A motor turns this shaft at up to 2,400 rpm, and a ball nut travels along it to move a CNC carriage. Positions are from the drive end's face.

- 0 to 15 mm: clamping coupling, 10 h7.
- 15 to 54 mm: fixed bearing support, 12 h7, with an M12 × 1 locknut on the first 14 mm. The bearing stops against a shoulder at 54 mm.
- 54 to 289 mm: ball track.
- 289 to 300 mm: a 6000 bearing, 8 mm wide on 10 h7, kept on by a DIN 471 circlip 10 × 1.
- Balls: 3.175 mm on a 16.6 mm circle, left-hand lead 5 mm, 45° contact for thrust both ways. On their way back they cross the crest with their centres 9.7 mm from the axis.
- Thrust: 1 kN in work, 10 kN in a crash, taken at the fixed support. Drive torque: up to 1.2 N m.
- The steel is oiled; some chips reach it.
- 20,000 are needed a year.

The track must be hard, but the ends must stay soft enough to thread. C45 allows both: the shaft is turned from ground bar, only the track is induction hardened, and the journals are ground.

The bar is 16 mm. Returning balls reach down to 9.7 − 1.59 = 8.11 mm from the axis, so they clear the crest by 0.11 mm. The groove is two arcs of 1.68 mm radius, shifted 0.06 mm each way, which gives the 45° contact. Its root, at 13.4 mm, lies above both journals, so the cutter runs out freely at each end. Rounded shoulders of 0.5 mm ease the balls out of the groove. A fine furrow follows the crest.

The track's ends have 1 mm chamfers. That leaves a shoulder ring of about 37 mm² at the fixed support: 270 MPa at 10 kN. A 0.3 mm corner on the bearing raises that to 390, over normalised C45's yield of about 340, so a crash may dent it. Before the shaft is made, the track's chamfer at this end must shrink to 0.5 mm: about 38 mm² then bears outside that corner, grooves deducted, which gives 265 MPa. The model still has the 1 mm chamfer there. The circlip groove starts 8 mm from the far shoulder, just past the bearing. A 60° centre hole in the drive end takes a lathe centre.

The part in build123d (millimetres):

```python
"""Screw shaft."""

from math import radians, tan
from build123d import *

LEAD = 5
HAND = -1  # left-hand groove
BALL_D = 3.175  # nominal; the grade is chosen at assembly to set the play
BALL_CIRCLE = 16.6
ARCH_R, ARCH_OFFSET = 1.68, 0.06  # gothic arch, contact at 45 degrees
SHOULDER_R = 0.5
FURROW_W, FURROW_DEPTH = 0.3, 0.15  # the fine line along the crest
SHAFT_D, SHAFT_L = 16, 300
COUPLING_D, COUPLING_L = 9.99, 15  # 10 h7, takes a clamping coupling
FIXED_D, FIXED_L = 11.99, 39  # 12 h7: screw end 12, for a BK 12 support
FLOAT_D, FLOAT_L = 9.99, 11  # 10 h7, seat for the 6000 bearing of a BF 12 support
CLIP_D, CLIP_W, CLIP_AT = 9.6, 1.15, 8  # groove for a circlip DIN 471 10 x 1
CENTRE_D = 2.5  # 60 degree centre hole in the drive end
CHAMFER, TRACK_CHAMFER = 0.5, 1
TRACK_START, TRACK_END = COUPLING_L + FIXED_L, SHAFT_L - FLOAT_L
BORE_D = 17.2
UP = (Align.CENTER, Align.CENTER, Align.MIN)


def helical(section, angle=360):
    """A section, drawn as radius and height, swept along the lead."""
    with BuildPart() as turn:
        with BuildLine():
            path = Helix(LEAD, LEAD * angle / 360, BALL_CIRCLE / 2, lefthand=HAND < 0)
        sweep(Plane.XZ * section, path, is_frenet=True)
    return turn.part


def groove(side):
    """A gothic arch with rounded shoulders, which run out just beyond the land: side is 1 in the nut and -1 in the shaft."""
    r = BALL_CIRCLE / 2 - side * ARCH_OFFSET
    land = (BORE_D if side > 0 else SHAFT_D) / 2 - side * 0.02
    with BuildSketch() as section:
        with Locations((r, ARCH_OFFSET)):
            Circle(ARCH_R)
        with Locations((r, -ARCH_OFFSET)):
            Circle(ARCH_R, mode=Mode.INTERSECT)
        with Locations((land - side * BALL_D / 2, 0)):
            Rectangle(BALL_D, LEAD - 2 * FURROW_W)
        fillet([section.vertices().sort_by_distance((land, way * BALL_D / 2))[0] for way in (1, -1)], SHOULDER_R)
    return section.sketch


with BuildSketch() as furrow:
    crest = SHAFT_D / 2
    Polygon((crest - FURROW_DEPTH, 0), (crest + FURROW_DEPTH, -FURROW_W), (crest + FURROW_DEPTH, FURROW_W), align=None)
groove_turn, furrow_turn = helical(groove(-1)), Pos(0, 0, LEAD / 2) * helical(furrow.sketch)
with BuildPart() as shaft:
    # ball track
    with Locations((0, 0, TRACK_START)):
        Cylinder(SHAFT_D / 2, TRACK_END - TRACK_START, align=UP)
    chamfer(shaft.edges().filter_by(GeomType.CIRCLE), TRACK_CHAMFER)
    with Locations(*[(0, 0, z) for z in range(TRACK_START - LEAD, TRACK_END + LEAD, LEAD)]):
        add(groove_turn, mode=Mode.SUBTRACT)
        add(furrow_turn, mode=Mode.SUBTRACT)
    # journals
    with BuildSketch(Plane.XZ) as ends:
        Polygon((0, 0), (COUPLING_D / 2, 0), (COUPLING_D / 2, COUPLING_L), (FIXED_D / 2, COUPLING_L),
                (FIXED_D / 2, TRACK_START), (0, TRACK_START), align=None)
        with Locations((0, TRACK_END)):
            Rectangle(FLOAT_D / 2, FLOAT_L, align=Align.MIN)
        corners = (COUPLING_D / 2, 0), (FIXED_D / 2, COUPLING_L), (FLOAT_D / 2, SHAFT_L)
        chamfer([ends.vertices().sort_by_distance(corner)[0] for corner in corners], CHAMFER)
        with Locations((CLIP_D / 2, TRACK_END + CLIP_AT)):
            Rectangle(FLOAT_D, CLIP_W, align=Align.MIN, mode=Mode.SUBTRACT)
    revolve(axis=Axis.Z)
    Cone(CENTRE_D / 2, 0, CENTRE_D / 2 / tan(radians(30)), align=UP, mode=Mode.SUBTRACT)

result = shaft.part
```
